- A braided cable bundle, 34 mm thick, lies coiled inside a robot's base. It winds and unwinds as the robot turns through 330°, sweeping the floor out to 240 mm from the centre.
- That floor is a steel plate, held up by eight M6 screws from below at (±346, ±110) and (±110, ±346) mm from the centre. The bundle must not rub on it.
- The base's feet leave a cross-shaped space: arms 346 mm wide, ending 356 mm from the centre, and 295 mm along the diagonals.
- The bundle's underside is about 3 mm above the base's lower face, to which the steel plate is screwed.
- Dry, some dust, light load, three shifts.
- 1,200 a year.

The bundle slides slowly under its own weight, so the surface matters more than strength. Polypropylene is slippery, cheap and kind to a braid.

A sheet 4 mm thick is laid over the whole steel floor and clamped by the same eight screws, so it needs no fixings of its own. It has no raised edge or screw head in the coil's path, because the holes lie 363 mm from the centre, well outside the sweep.

The outline is a cross, 708 mm over its arms, which are 320 mm wide. That leaves 13 mm beside the feet and 2 mm at the ends. The inner corners are cut on the diagonal, 290 mm from the centre, so the swept circle is covered without a gap.

Laser cutting from flat sheet makes outline and holes in one step, with no tool to pay for.

The part in FreeCAD (millimetres):

```python
"""Glide liner."""

import math
import FreeCAD as App
import Part
from FreeCAD import Vector

CLEARANCE = {3: 3.4, 4: 4.5, 5: 5.5, 6: 6.6, 8: 9, 10: 11, 12: 13.5, 16: 17.5, 24: 25}


def grid(xs, ys):
    return [(x, y) for x in xs for y in ys]


def outline(*corners):
    """A flat face through corners (x, y) or (x, y, radius)."""
    points, turns = [Vector(*corner[:2], 0) for corner in corners], []
    for before, here, after, corner in zip(points[-1:] + points, points, points[1:] + points[:1], corners):
        radius = corner[2] if len(corner) > 2 else 0
        back, on = (before - here).normalize(), (after - here).normalize()
        half = back.getAngle(on) / 2
        crown = here + (back + on).normalize() * (radius / math.sin(half) - radius) if radius else None
        turns.append((here + back * (radius / math.tan(half)), crown, here + on * (radius / math.tan(half))))
    edges = []
    for (start, crown, end), following in zip(turns, turns[1:] + turns[:1]):
        if crown is not None:
            edges.append(Part.Arc(start, crown, end).toShape())
        edges.append(Part.makeLine(end, following[0]))
    return Part.Face(Part.Wire(edges))


BOTTOM_TAPS = grid((-346, 346), (-110, 110)) + grid((-110, 110), (-346, 346))


def flat_piece(edge, thickness, *patterns):
    """Sheet with an edge and patterns of holes (spots, diameter)."""
    part = edge.extrude(Vector(0, 0, thickness))
    holes = [Part.makeCylinder(d / 2, thickness + 2, Vector(x, y, -1)) for spots, d in patterns for x, y in spots]
    return part.cut(holes)


LINER_SHEET = 4
BOTTOM_ARM = [(250, -160), (354, -160), (354, 160), (250, 160)]


def bottom_sheet(thickness):
    corners = []
    for turn in range(0, 360, 90):
        rotation = App.Rotation(Vector(0, 0, 1), turn)
        for x, y in BOTTOM_ARM:
            spot = rotation.multVec(Vector(x, y, 0))
            corners.append((spot.x, spot.y, 8))
    return flat_piece(outline(*corners), thickness, (BOTTOM_TAPS, CLEARANCE[6]))


def make_glide_liner():  # it covers the bottom plate, and axis 1's cable loop glides on it
    return bottom_sheet(LINER_SHEET)


result = make_glide_liner()
Part.show(result)
```
